- Two of these legs hold a silencer up inside a generator canopy.
- Datum: centre of the leg's foot plate, on its top face. The plate is 136 mm along the set and 146 mm across it.
- The silencer is a thin steel cylinder, 200 mm in diameter. It lies across the set with its axis 755 mm above the datum.
- Load: the silencer weighs about 8.5 kg. Jolts of 0.6 g in any level direction put 25 N on each leg.
- One end of the silencer has only 11 mm of free space, so it must not sway.
- Room on the foot: a brace begins 27 mm outboard of the datum, a bolt head 43 mm inboard.
- Hot, damp air.
- 800 a year.

The load is small but stands high, so stiffness decides the shape. A flat strip 120 mm wide and 3.04 mm thick would be stiff along the set and weak across it. Standing free, it would bend by 25 × 669³ / (3 × 210,000 × 281) = 42 mm under a jolt. Folding both edges into flanges makes a channel 35 mm deep, well over a hundred times stiffer in that direction.

The channel is 120 mm wide, which leaves 8 mm of foot plate on each side for welding. Its web stands 15 mm outboard of the foot's centre and the flanges reach 20 mm inboard, clear of brace and bolt.

The leg is 669 mm high. The web's top is cut to a 100 mm radius, so the silencer lies in a saddle about 102 mm wide and is welded along it. The arc ends 3 mm before the bends.

It is laser-cut S235 with two folds, painted with the silencer.

The part in OpenSCAD (millimetres):

```openscad
// Silencer stand.

$fn = 96;

POST_T = 3.04;
RAIL_T = 4.76;
BEARER_Z = 245;
EXHAUST_Z = 1005;
SILENCER_D = 200;
STAND_W = 120;
WEB_Y = -15;
FLANGE_Y = 20;
eps = 0.01;

axis = EXHAUST_Z - BEARER_Z - RAIL_T;
top = axis - sqrt(pow(SILENCER_D / 2, 2) - pow(STAND_W / 2 - 3 * POST_T, 2));

// A rectangle from y = low to y = high, with its two low corners rounded.
module trough(width, low, high, r) {
    hull() {
        for (side = [-1, 1])
            translate([side * (width / 2 - r), low + r])
                circle(r);
        translate([-width / 2, low + r])
            square([width, high - low - r]);
    }
}

// The section of a bent sheet.
module folded(t) {
    difference() {
        trough(STAND_W, WEB_Y, FLANGE_Y, 2 * t);
        trough(STAND_W - 2 * t, WEB_Y + t, FLANGE_Y + eps, t);
    }
}

module leg() {
    difference() {
        linear_extrude(top)
            folded(POST_T);
        translate([0, 0, axis])
            rotate([90, 0, 0])
                cylinder(h = -WEB_Y + eps, d = SILENCER_D, $fn = 360);
    }
}

leg();
```
